Slices sometimes slide over the front rim of the meat tray on our doner machine. Please design the guard that turns them back.

It joins the top of the tray's front rim, which is flat, 30 mm deep and 721 mm wide over its front corners. The joint line runs across the rim 8 mm behind its front edge. From there the guard rises forward at 17° to the rim. Staff stand right in front and lean over it, so it may reach at most 80 mm forward of the joint line. Two things limit it above. The tray's side guard laps over its right-hand end, with its lowest corner 18 mm above the rim and 48 mm forward of the joint line. The knife arm sinks to 124 mm above the joint line and there reaches 47 mm forward of it. The rim itself falls forward at 5.5°.

It carries only stray meat and the odd hand. It sees hot fat, salt and a cloth every night. We build 150 machines a year with one guard each.

A stray slice weighs little, so a flat plate is enough. I cut it by laser from 1.5 mm 304 stainless, which can be welded to the rim and wiped clean. A fold would only add a corner that holds fat. The joint already leaves one: under the plate, the front 8 mm of the rim form a wedge that opens to only 2.4 mm, where no cloth reaches. After welding it is filled with food-grade silicone, smoothed flush with the rim's front edge, so that the cloth wipes past it.

The root is 716 mm wide, 2.5 mm short of the rim's front corners at each end. The plate is 62 mm deep, which at 17° lifts its front edge 18 mm above the rim and stays inside the 80 mm allowed. It narrows to 700 mm at the front. It passes under the side guard with 1.4 mm to spare.

The knife arm's present lower stop leaves too little room. With the arm at its lowest, 111 mm remain above the plate's front edge. That is enough for a hand, but a forearm needs 120 mm (ISO 13854). So I have asked the arm's designer to raise the stop by 10 mm, which leaves 111 + 10 = 121 mm. The lowest cut then ends 10 mm higher.

People lean against the two front corners, so they have a 40 mm radius. The cut edges are broken by 0.3 mm on both sides.

The model, in FreeCAD, shows only the plate, without the silicone:

```python
"""Front flare, drawn lying flat: the joint line is y = 0 and forward is -y. It is tilted up by 17° when it is welded to the rim, and the wedge under it is then filled with silicone."""

import FreeCAD as App
import Part
from FreeCAD import Vector

SKIN = 1.5
EDGE_BREAK = 0.3  # on the cut edges that a hand meets

TRAY_X = 332


def make_front_flare():
    corners = [
        Vector(TRAY_X + 26, 0, 0),
        Vector(TRAY_X + 18, -62, 0),
        Vector(-TRAY_X - 18, -62, 0),
        Vector(-TRAY_X - 26, 0, 0),
    ]
    outline = Part.makePolygon(corners + corners[:1])
    part = Part.Face(outline).extrude(Vector(0, 0, SKIN))

    front_corners = [e for e in part.Edges if e.BoundBox.ZLength > SKIN / 2 and e.CenterOfMass.y < -61]
    part = part.makeFillet(40, front_corners)

    # A piece too large or too limp for the tumbler: the deburring brush breaks its cut edges on both sides.
    cut_edges = [e for e in part.Edges if abs(e.CenterOfMass.z - SKIN / 2) > SKIN / 4]
    return part.makeChamfer(EDGE_BREAK, cut_edges)


result = make_front_flare()
Part.show(result)
```
